At the tip of a robot's forearm a tapered roller pair sits in an 80 mm bore and needs a cover that holds its cups and seals the shaft passing through. From the pair's middle, the cups end at 37.5 mm, the turning cage stands out to 40 mm at up to 75.5 mm diameter, the housing's round face of about 110 mm lies at 45 mm, and a swinging fork passes at 60 mm; the 60 mm shaft takes a 60 × 72 × 8 lip seal. When the waist accelerates, up to 2.5 kN pushes along the shaft, and dust and wash water must stay out.

The cover has to press on the cups and on nothing else. Its spigot is therefore 7.8 mm long where the housing leaves 7.5. A gap of 0.3 mm stays open under the rim, and liquid gasket fills it.

The cage stands out of the cups, so the spigot's nose is bored to 77 mm and touches only their outer edge. That ring has about 280 mm², but the cups' corners are rounded by about 1 mm, which leaves some 120 mm² in contact. It bears the screws' pull as well as the 2.5 kN. Tightened to 3 N m, the four M5 screws pull about 12 kN, so 14.5 kN makes 120 MPa, and aluminium 6061-T6, which yields at about 275 MPa, is enough. The 10 N m that class 12.9 screws can take would make over 300 MPa and crush the nose, so the 3 N m must stand on the drawing. Behind the nose a 72 mm bore goes right through and takes the seal.

The rim is 10 mm thick and ends at 55.3 mm, which leaves 4.7 mm to the fork. Four M5 screws on a 93 mm circle have their heads sunk 5.5 mm, so nothing stands out toward it. The body is turned; only the screw holes are drilled afterwards.

The part in CadQuery (millimetres):

```python
"""Seal cap. z = 0 is the rim's underside, 45.3 mm from the bearing pair's middle; z points away from the pair."""

import cadquery as cq

LEAD = 0.5
PLAY = 0.05
CLEAR = {3: 3.4, 4: 4.5, 5: 5.5, 6: 6.6, 8: 9, 10: 11, 12: 13.5, 16: 17.5, 20: 22}
SINK = {4: 8, 5: 10, 6: 11, 8: 15, 10: 18, 12: 20, 16: 26}

HUB_SEAL = (60, 72, 8)
WRIST_PAIR = (50, 80, 84)
HUB_CAGE = (77, 4.5)
CAP_GAP = 0.3                            # a cap seats on its cups alone; liquid gasket fills this gap under its rim

outer = 106
thick = 10
spigot = 7.5 + CAP_GAP
screw = 5

room_r = HUB_SEAL[1] / 2
cage_r = HUB_CAGE[0] / 2
spigot_r = WRIST_PAIR[1] / 2 - PLAY

# A bearing cap: its rim's underside lies on z = 0, and its spigot bears on the outer ring.
cap_shape = [
    (room_r, HUB_CAGE[1] - spigot),
    (cage_r, HUB_CAGE[1] - spigot),
    (cage_r, -spigot),
    (spigot_r - 0.3, -spigot),
    (spigot_r, -spigot + 0.3),
    (spigot_r, 0),
    (outer / 2, 0),
    (outer / 2, thick - 1),
    (outer / 2 - 1, thick),
    (room_r + LEAD, thick),
    (room_r, thick - LEAD),
]

# Counterbored holes for cap screws that come from the top.
result = (
    cq.Workplane("XZ")
    .polyline(cap_shape)
    .close()
    .revolve(360, (0, 0, 0), (0, 1, 0))
    .faces(">Z")
    .workplane(origin=(0, 0, 0))
    .polarArray(93 / 2, 45, 360, 4)
    .cboreHole(CLEAR[screw], SINK[screw], screw + 0.5)
)
```
